This disc carries and turns the scrubbing pad of a floor scrubber, at 200 rpm with 27 N·m, and spreads water to it. With the pad's top face as datum, the pad is 508 across and 22 thick with an 84 mm centre hole; above, a plate of 90 mm radius takes three M8 studs at 62 mm radius from seats 40 high, water drips from 67 high at 113 mm from the axis, and from below an M8 screw comes up on the axis to hold the pad's centre, reaching 17 above the datum. Detergent and grit are always present, the operator changes pads by hand, and production is 2,000 a year.

Polypropylene stands detergent, and injection moulding makes the disc, ribs, towers and spikes in one shot.

The disc is 483 across and 4 thick, so the soft pad overhangs it by 12.5 mm and meets obstacles first. Twelve radial ribs and a 20 mm rim keep it flat. Three hollow towers bring the studs up to their 40 mm seats without thick lumps of plastic.

At 200 rpm water 113 mm out feels 20.9² × 0.113 = 49 m/s², five times gravity, and would fly off the edge. A ring wall at 128.5 mm radius, 30 high, stops it. Six 12 mm holes close inside the wall, at 122 mm radius, let it through to the pad. Out there the water feels 5.6 times gravity. At 116 mm radius the holes' edges would stop 6.3 mm short of the wall, and the water would have to stand 6.3 × 5.6 = 35 mm up the wall before it reached them; the wall rises only 26 mm above the disc, and most of the water would spill over it. At 122 mm they stop 0.3 mm short, and the water reaches them when it stands 0.3 × 5.6 = 1.7 mm up the wall.

Below, 120 spikes, each 4 long, grip the pad over five rings. Shared evenly, the torque is 1.4 N on each. A hexagonal pocket in the middle holds an M8 nut, so the pad's centre screw needs no spanner.

The model, in CadQuery:

```python
"""Pad driver."""

import math
import cadquery as cq

M8_FREE = 8.4
SPIKE = (1.6, 0.6, 4)
SPIKE_RINGS = (90, 140, 170, 200, 230)
SPIKES = 24
NUT_AF = 12.92
PAD_T = 22
DRIVER_D = 483
STUD_R = 62
DRIVE_Z = 62


def polar(centre, radius, angle):
    return centre[0] + radius * math.cos(math.radians(angle)), centre[1] + radius * math.sin(math.radians(angle))


def cones(places, *size, direction=(0, 0, 1)):
    """A cone (bottom radius, top radius, height) at each place."""
    cone = cq.Solid.makeCone(*size, pnt=cq.Vector(0, 0, 0), dir=cq.Vector(*direction))
    return places.eachpoint(lambda loc: cone.moved(loc))


def nut_boss(height):
    """A boss whose pocket holds an M8 nut or head."""
    pocket = cq.Workplane("XY").polygon(6, 2 * NUT_AF / math.sqrt(3)).extrude(height)
    return cq.Workplane(obj=cq.Solid.makeCone(10.2, 10, height)).cut(pocket)


r, top = DRIVER_D / 2, DRIVE_Z - PAD_T

# disc, water trough and rim
body = (
    cq.Workplane("XZ")
    .polyline([(M8_FREE / 2, 0), (r, 0), (r - 0.4, 20), (r - 3, 20), (r - 3.4, 4), (131.8, 4), (131.3, 30), (129, 30), (128.5, 4), (M8_FREE / 2, 4)])
    .close()
    .revolve(360, (0, 0, 0), (0, 1, 0))
)

ribs = cq.Workplane("XY", origin=(0, 0, 2))
body = body.union(ribs.polarArray(185, 15, 360, 12).rect(110, 2.8).extrude(15, taper=0.75))
body = body.union(ribs.polarArray(102.5, 0, 360, 3).rect(55, 2.8).extrude(15, taper=0.75))

# hollow towers for the studs
studs = cq.Workplane("XY").polarArray(STUD_R, 0, 360, 3)
body = (
    body.union(cones(studs, 17, 16, top))
    .cut(cones(studs, 13.5, 12.6, top - 3))
    .cut(studs.circle(M8_FREE / 2).extrude(top + 1))
)

# water runs through to the pad, from the foot of the trough's wall
body = body.cut(cones(cq.Workplane("XY").polarArray(122, 30, 360, 6), 6, 6.2, 4))

# spikes drive the pad
spikes = cq.Workplane("XY").pushPoints(
    [polar((0, 0), radius, (k + row / 2) * 360 / SPIKES) for row, radius in enumerate(SPIKE_RINGS) for k in range(SPIKES)]
)
body = body.union(cones(spikes, *SPIKE, direction=(0, 0, -1)))

result = body.union(nut_boss(7).translate((0, 0, 4)))
```
